In a short circuit of 46 kA peak, neighbouring bus bars push each other sideways with 2×10⁻⁷ × 46,000² / 0.016 = 26 N/mm. Three equal supports, 66.5 mm apart, must hold them. The worst placed carries 83 mm of each bar: 2.2 kN, either way.

Datum: duct's middle, casing floor, support's mid-plane.

- Bars: four, 6.8 x 40.8 mm over their sleeves, corner radius 1.4, at x ±8 and ±24, undersides at z 13.1. They can be threaded in lengthwise.
- Casing: 80 mm wide inside; 4 mm holes at x ±16 in its 1.5 mm floor.
- Outlet insulator: underside at z 64. Its skirts hang to z 54.9, 72 mm apart across the duct, with ends 6.5 mm from the mid-plane.
- Contact guides: 7.5 mm from the mid-plane at z 55, 5.2 mm at z 64.

600 V; bars at up to 95 °C, estimated and to be tested. 6,000 a year.

A force of 2.2 kN on each bar decides the form. In an open comb every post would be a cantilever, so I close the frame above the bars and thread them through four eyes. Posts are then held at both ends.

Between two eyes a post is 8.9 mm wide, 12 deep and 41 long: 2,200 × 41 / 12 / (12 × 8.9² / 6) = 47 MPa, or about 50 with draft and broken edges. Compression-moulded SMC insulates and carries this when warm. The eyes lie along the pull.

Each eye is 7.1 x 41.1 mm, which gives a sleeved bar 0.3 mm of play. Its edges are chamfered by 0.5 mm to spare the film. The frame is 79.6 mm wide, so the casing's walls back it after 0.2 mm.

Above z 54.1 the frame narrows to 71 mm to pass between the skirts. The head also thins from 12 to 7 mm, clear of the contact guides. Two 3.7 mm pegs locate it on the floor.

The model, in CadQuery:

```python
"""Bar support. A frame with an eye for each bar, so that fault forces close inside it. The casing's walls back it."""

import cadquery as cq

SHEET = 1.5
FOOT_Z = 8  # underside of the duct; on this scale the casing floor, the part's z = 0, lies at 12.5
BAR_T, BAR_H, BAR_R = 6, 40, 1
PITCH = 16
BAR_XS = [(pole - 1.5) * PITCH for pole in range(4)]  # L1, L2, L3, N
BAR_Z = FOOT_Z + 38
BAR_TOP = BAR_Z + BAR_H / 2
FILM = 0.4  # two layers of polyester
EDGE_BREAK = 0.5
FLOOR_Z = FOOT_Z + 2 * SHEET  # top of the bottom panel
CASING_X = 40  # inner face of the walls
CASING_FLOOR = FLOOR_Z + SHEET
CASING_TOP = FOOT_Z + 68.5
FINE_DRAFT = 0.6
SMALL_R = 0.6
SEAT_H = BAR_Z - BAR_H / 2 - FILM - CASING_FLOOR
SLEEVE_TOP = BAR_TOP + FILM
SUPPORT_T, SUPPORT_R = 12, 2  # closed frames, for 2.2 kN a bar at 46 kA peak
SUPPORT_HEAD_W, SUPPORT_HEAD_T = 71, 7  # between the outlet's skirts and the stab guides' wings
SUPPORT_PLAY, EYE_PLAY = 0.2, 0.3  # in the casing, and of a bar in its eye
SUPPORT_W, SUPPORT_H = 2 * (CASING_X - SUPPORT_PLAY), CASING_TOP - CASING_FLOOR - SUPPORT_PLAY
EYE_W, EYE_H = BAR_T + 2 * FILM + EYE_PLAY, BAR_H + 2 * FILM + EYE_PLAY
PEG_D = 3.7
PEG_H = 1.4
PEG_PITCH = 32
SKIRT_H = CASING_TOP - SLEEVE_TOP - 1  # clear of the sleeves, which slide under it

shoulder = SEAT_H + EYE_H + 2 * EDGE_BREAK
body_h = SUPPORT_H - SKIRT_H - SMALL_R

face = (
    cq.Sketch()
    .push([(0, body_h / 2)])
    .rect(SUPPORT_W, body_h)
    .push([(0, SUPPORT_H / 2)])
    .rect(SUPPORT_HEAD_W, SUPPORT_H)
    .reset()
    .clean()
    .vertices()
    .fillet(SUPPORT_R)
    .reset()
)
eye_profiles = (
    cq.Sketch()
    .push([(x, SEAT_H + EYE_H / 2) for x in BAR_XS])
    .rect(EYE_W, EYE_H)
    .reset()
    .vertices()
    .fillet(BAR_R + FILM)
    .reset()
)

# The eyes widen towards the outside
eyes = cq.Workplane("XZ").placeSketch(eye_profiles).extrude(SUPPORT_T / 2, taper=-FINE_DRAFT)
frame = (
    cq.Workplane("XZ")
    .placeSketch(face)
    .extrude(SUPPORT_T / 2, taper=FINE_DRAFT)
    .cut(eyes)
    .faces("<Y")
    .edges(
        cq.selectors.BoxSelector(
            (BAR_XS[0] - EYE_W, -SUPPORT_T, SEAT_H - 1),
            (BAR_XS[-1] + EYE_W, 0, shoulder),
        )
    )
    .chamfer(EDGE_BREAK)
)

# The head tapers
head_taper = (
    cq.Workplane("YZ")
    .polyline([(-SUPPORT_T / 2, shoulder), (-SUPPORT_HEAD_T / 2, SUPPORT_H), (-SUPPORT_T / 2, SUPPORT_H)])
    .close()
    .extrude(SUPPORT_W, both=True)
)
pegs = (
    cq.Workplane("XY")
    .pushPoints([(-PEG_PITCH / 2, 0), (PEG_PITCH / 2, 0)])
    .circle(PEG_D / 2)
    .extrude(PEG_H, both=True)
)
frame = frame.cut(head_taper).mirror("XZ", union=True).union(pegs)

result = frame
```
